Two a year are needed of the outer plate of a robot carriage that runs on two horizontal rails, 300 mm apart; it ties the two roller blocks together and carries the belt drive between them. Take the point midway between the rails as the datum. Each block has four M8 bolts, at x ±52 and 33.25 mm above and below its rail; the lower ones must be able to move 1.8 mm vertically to preload the rollers. The drive housing lies against the plate's inner face, with pilot holes for 3.5 mm tapping screws at x -37, 0 and 37 and z 47.5 and 72.5. Its belt pulls sideways with up to 126 N, 80 mm behind that face. An 8 mm driver must pass at x ±54, z -25 and 87. The carriage carries about 140 N. Stay within 81 mm of the centreline and 60 mm beyond each rail. One plate serves the front, the other, turned round, the rear.

Every feature here is a hole through a flat plate, so the part is routed from 10 mm polycarbonate sheet in one setting. The sheet is tough, light and easy to drill again if the carriage changes.

The outline is 156 x 406 mm, which leaves 3 mm to the side limit and ends 53 mm beyond each rail. The upper bolt holes are round, 8.2 mm, and locate the plate. The lower ones are upright slots, 10 x 8.2 mm, which give the 1.8 mm for the preload.

The belt's pull tries to twist the housing off with 126 x 80 = 10 N m. Between the outer screw columns, 74 mm apart, that is about 70 N on each screw of the loaded pair, so six screws are ample. Their holes are 3.8 mm. The four access holes are 9 mm. All holes are symmetrical about the upright centreline, so the same plate fits when it is turned round.

CAD program (FreeCAD, mm):

```python
"""High drive plate, drawn lying flat: y is the brief's z, and the inner face lies on z = 0."""

import FreeCAD as App
import Part
from FreeCAD import Vector

ACCESS = 8  # lets a driver through
RAIL_PITCH = 300
BLOCK_T = 20
BLOCK_IN = 24
BLOCK_OUT = BLOCK_IN + BLOCK_T
BOLT_X, BOLT_Z, BOLT_HOLE, BOLT_SLOT = 52, 33.25, 8.2, 10  # the lower bolts lie in slots, which set the preload
PLATE_W = 156
PLATE_T = 10
PLATE_R = 3
PLATE_END = 53
BELT_Y, BELT_STEP = 36, 60
HOUSING_SCREWS = [(x, z) for x in (-37, 0, 37) for z in (-12.5, 12.5)]
TRUCK_HALF = 26
Y_DRIVE_X, Y_BELT_H = BLOCK_OUT - TRUCK_HALF, 125
Y_BELT_X = Y_DRIVE_X + BELT_Y
LOW_LIGHT_H = 237
SIDES = (-1, 1)


def holes(d, points):
    return [Part.makeCylinder(d / 2, PLATE_T, Vector(x, y, 0)) for x, y in points]


def slot(length, width, x, y):
    r = width / 2
    half = (length - width) / 2
    a, b = Vector(x + r, y - half, 0), Vector(x + r, y + half, 0)
    c, d = Vector(x - r, y + half, 0), Vector(x - r, y - half, 0)
    outline = Part.Wire([
        Part.LineSegment(a, b).toShape(),
        Part.Arc(b, Vector(x, y + half + r, 0), c).toShape(),
        Part.LineSegment(c, d).toShape(),
        Part.Arc(d, Vector(x, y - half - r, 0), a).toShape(),
    ])
    return Part.Face(outline).extrude(Vector(0, 0, PLATE_T))


def slots(length, width, points):
    return [slot(length, width, x, y) for x, y in points]


def span(size, middle=0):
    return middle - size / 2, middle + size / 2


def bolt_holes(heights, reach=BOLT_Z):
    round_holes = holes(BOLT_HOLE, [(side * BOLT_X, h + reach) for side in SIDES for h in heights])
    return round_holes + slots(BOLT_SLOT, BOLT_HOLE, [(side * BOLT_X, h - reach) for side in SIDES for h in heights])


belt = 1

plate_l = RAIL_PITCH + 2 * PLATE_END
plate = Part.makeBox(PLATE_W, plate_l, PLATE_T, Vector(-PLATE_W / 2, -plate_l / 2, 0))
plate = plate.makeFillet(PLATE_R, [e for e in plate.Edges if e.BoundBox.ZLength > PLATE_T / 2])

cuts = bolt_holes(span(RAIL_PITCH))
cuts += holes(ACCESS + 1, [(side * Y_BELT_X, h - RAIL_PITCH / 2) for side in SIDES for h in (Y_BELT_H, LOW_LIGHT_H)])
if belt is not None:
    cuts += holes(3.8, [(x, belt * BELT_STEP + h) for x, h in HOUSING_SCREWS])

result = plate.cut(cuts)
Part.show(result)
```
